Two such bars carry the fixed vanes of a variable air capacitor and lead their RF current at 13.56 MHz. The bars stand between two end plates 83 mm apart, and at each end a metal sleeve of 8 outside and 4.1 bore meets the bar, with room for an M4 screw. There are 31 fixed vanes, 0.6 thick, with fork slots 7.1 wide that straddle each bar. They must stand centred between the plates at a pitch of 2.0, because 30 moving vanes turn between them with only 0.4 of air on each side. Voltage reaches 250 V peak. Every vane needs a sound electrical joint to the bar. Build 240 a year.

Air of 0.4 leaves no room for errors that add up. Loose spacers off by 0.01 each would be 0.3 out after 30 of them. Here one bar sets every position: 31 grooves are turned at a pitch of 2.0, so each vane has only its own groove's error.

Free-cutting brass C360 turns cleanly, conducts well and takes solder, which joins the vanes. The bar is 10 in diameter and 83 long, and fits between the plates without shims. Grooves are 0.7 wide for a vane of 0.6, which leaves 0.05 for solder on each side, and their root of 7 enters the fork slot of 7.1. Lands of 1.3 remain between them.

Both ends are faced and tapped M4, 12.5 deep. The first groove lies 11 from the end, where 1.5 of metal still surrounds the thread. Tumbling takes off the burrs, which would keep the vanes out of their grooves. Flashover is no danger at 250 V: 0.4 of air holds over 1 kV, even at 13.56 MHz.

The part in CadQuery (millimetres):

```python
"""Load stator bar. z runs along it from the outer face of the front end plate, 8 before the bar's end."""

import cadquery as cq

PITCH = {3: 0.5, 4: 0.7, 5: 0.8, 6: 1, 8: 1.25}
END_PLATE_T = 8
LOAD_VANES = (30, 0.4)
VANE_T = 0.6
VANE_PLAY = 0.1
STATOR_L = 83
STATOR_BAR = 10
STATOR_ROOT = 7
STATOR_THREAD = 12.5
CAPACITOR_L = STATOR_L + 2 * END_PLATE_T


def tap(part, face, m, depth):
    """Blind threads; the core hole runs two pitches deeper."""
    pitch = PITCH[m]
    part = part.faces(face).workplane(origin=(0, 0, 0)).hole(m, depth)
    return part.faces(face).workplane(origin=(0, 0, 0)).hole(round(m - pitch, 1), depth + 2 * pitch)


def vane_places(vanes, stator=False):
    """The middles of a rotor's vanes from the front, or of a stator's, which has one more; both are centred between the end plates."""
    count, air = vanes[0] + stator, vanes[1]
    return [CAPACITOR_L / 2 + (k - (count - 1) / 2) * 2 * (VANE_T + air) for k in range(count)]


def vane_grooves(part, places, d, root):
    """Grooves round the bar."""
    width = VANE_T + VANE_PLAY
    ring = cq.Workplane("XY").circle(d / 2 + 1).circle(root / 2).extrude(width)
    for z in places:
        part = part.cut(ring.translate((0, 0, z - width / 2)))
    return part


vanes = LOAD_VANES

bar = cq.Workplane("XY", origin=(0, 0, END_PLATE_T)).circle(STATOR_BAR / 2).extrude(STATOR_L)
bar = vane_grooves(bar, vane_places(vanes, stator=True), STATOR_BAR, STATOR_ROOT)
for face in ("<Z", ">Z"):
    bar = tap(bar, face, 4, STATOR_THREAD)

result = bar
```
